In an air nipper, a piston pushes this part over the tails of two blades and wedges them together, which closes the jaws. Positions are at rest, from the nipper's nose.

- Net thrust with the jaws shut: 554 N, shared by two tails. Each blade then needs 40 N·m about the pivot, which lies at 9.5 mm. Assume greased contact, friction 0.1.
- The tails' backs are hard steel, crowned to R25. Shut, they bear 54 mm behind the pivot and 7 mm off the axis. Open, each has swung out 8.5°.
- Stroke until shut: at most 32 mm. 2 mm further on, this part must land on the cylinder's floor at 34 mm and stop the piston.
- Piston: a 26 mm seat, from a face at 80 mm back to 90 mm, with a 30 mm hollow behind it.
- A return spring of 32.8 mm inside diameter surrounds the front.
- Three million strokes a year; 1,200 pieces a year.

The angle decides everything. A straight 18° cone shuts the jaws in 25 mm but gives only about 34 N·m a blade. A straight 12.5° cone is strong enough but needs 35 mm. The track therefore flattens in one arc of R224, from 18° where the open tails rest to 12.5° where the jaws shut, in 30 mm. There each tail gets 277 / tan(12.5° + 5.7°) = 842 N, and 842 × 54 less 277 × 7 makes 43.5 N·m.

Hard tails on a small contact need a hard surface, so it is 16MnCr5, turned, case hardened 0.8 mm deep to 60 HRC, and ground on track and seat.

The seat is 26.04 mm for a press fit, behind a 29 mm shoulder that carries the thrust. The front rim, 32.4 mm across, fits inside the spring. It starts at 66 mm, so it lands on the floor after 32 mm. The rear runs on to 96.5 mm, because the shut tails bear near that end.

CAD program (build123d, mm):

```python
"""Cam cone. Hardened funnel in the piston's mouth, which wedges the tails together; its rim is the forward stop."""

from math import cos, radians, sin, sqrt, tan
from build123d import *

PIVOT_X = 9.5
SPRING_SEAT = 34
SEAM = 0.3
JAW_SWING = 8.5
TAIL_BEARING, TAIL_CROWN = (54, 7), 25  # where the crowned, half-round back bears in the cone
STROKE = 30  # until the edges meet; sweeps 38 cm3, some 250 cm3 of free air at 0.5 MPa
OVERTRAVEL = 2  # on from there to the floor, while each tail springs 0.44
PISTON_SHOULDER = 80
CAM_FRONT, CAM_RIM_END, CAM_SEAT_END, CAM_REAR = SPRING_SEAT + STROKE + OVERTRAVEL, 69, 88, 96.5
CAM_RIM, CAM_SHOULDER, CAM_SEAT, CAM_PRESS, CAM_WALL = 32.4, 29, 26, 0.04, 4
APPROACH_ANGLE, CUTTING_ANGLE = 18, 12.5  # the track flattens in one long arc as the jaws close


def leaning(angle):
    """Outward normal of a flank that falls toward +x at that angle."""
    return Vector(sin(radians(angle)), cos(radians(angle)))


CROWN_CENTRE = Vector(TAIL_BEARING) - leaning(CUTTING_ANGLE) * TAIL_CROWN
CROWN_OPEN = CROWN_CENTRE.rotate(Axis.Z, JAW_SWING) + Vector(PIVOT_X, 0)
CROWN_SHUT = CROWN_CENTRE + Vector(PIVOT_X + STROKE, 0)
BELL = (CROWN_OPEN - CROWN_SHUT).dot(leaning(CUTTING_ANGLE)) / (1 - cos(radians(APPROACH_ANGLE - CUTTING_ANGLE))) - TAIL_CROWN
BELL_CENTRE = CROWN_OPEN + leaning(APPROACH_ANGLE) * (BELL + TAIL_CROWN)
BELL_END = BELL_CENTRE - leaning(CUTTING_ANGLE) * BELL


def track(x):
    """The point (x, radius) of the cam's track."""
    if x < BELL_END.X:
        return x, BELL_CENTRE.Y - sqrt(BELL ** 2 - (BELL_CENTRE.X - x) ** 2)
    return x, BELL_END.Y - (x - BELL_END.X) * tan(radians(CUTTING_ANGLE))


CAM_BACK = [(CAM_SEAT_END + 2, CAM_SEAT / 2 - 1), (CAM_REAR, track(CAM_REAR)[1] + CAM_WALL)]
CAM_FLARE = [(CAM_FRONT, CAM_RIM / 2 - SEAM), (CAM_FRONT + 3 * SEAM, CAM_RIM / 2), (CAM_RIM_END, CAM_RIM / 2), (PISTON_SHOULDER, CAM_SHOULDER / 2)]

seat = (CAM_SEAT + CAM_PRESS) / 2
with BuildPart() as cone:
    with BuildSketch():
        with BuildLine():
            Polyline(track(CAM_FRONT), *CAM_FLARE, (PISTON_SHOULDER, seat), (CAM_SEAT_END, seat), *CAM_BACK, track(CAM_REAR), BELL_END)
            RadiusArc(BELL_END, track(CAM_FRONT), BELL)
        make_face()
    revolve(axis=Axis.X)

result = cone.part
```
